The knife of a felling head is driven by a large cylinder, and this pin joins the cylinder's rod to the knife's lever.

The lever has two bosses of 60 mm bore, each 32 mm long. Their outer faces are 180 mm apart. Between them sits the rod's eye, 114 mm long, bushed for a 60 mm pin and greased through its own nipple. At stall the cylinder pushes with 283 kN; at every cut the lever swings through 80° and back.

The pin is dropped in from above through an opening in the deck. A 6.35 mm flag welded to its upper end rests on the upper boss's face and is screwed to the lever. There is mud, sawdust and water about. We need 60 a year.

With 283 kN over a 114 mm eye, and boss centres 148 mm apart, the pin bends by 283 × (148/4 - 114/8) = 6.4 kN m. At 59.8 mm diameter this is about 306 MPa. S355 would be left with hardly any margin, so the pin is 42CrMo4, quenched and tempered.

It swings under load in a greased eye, and dirt will reach it. So it is induction hardened and ground after turning, while the upper end stays soft for the flag's weld. Grease comes through the eye, so the pin needs no drilling and keeps its full section.

It is 0.2 mm under the bores, which leaves room for the grease and lets it drop in. The length is 188 mm: the flag, both bosses and the eye, and 2 mm beyond the lower face, so that the lower boss bears over its full length in spite of the 1 mm chamfer.

The model, in CadQuery:

```python
"""Rod pin."""

import cadquery as cq

T6 = 6.35
T16 = 15.88
T19 = 19.05
T38 = 38.1
CHAMFER = 1  # lead-in of pins, bores and bosses
BASE_TOP = 44  # the stump's height under the knife
RAM_PIN = 60
PLAY = 0.2
KNIFE_Z = BASE_TOP + 2
LEVER_Z, LEVER_GAP = KNIFE_Z + T19 + T38, 148
LEVER_TOP = LEVER_Z + 2 * T16 + LEVER_GAP
ROD_PIN_L = LEVER_TOP + T6 - LEVER_Z + 2
d = RAM_PIN
length = ROD_PIN_L
play = PLAY

result = (
    cq.Workplane("XY")
    .circle((d - play) / 2)
    .extrude(length)
    .edges("%CIRCLE")
    .chamfer(CHAMFER)
)
```
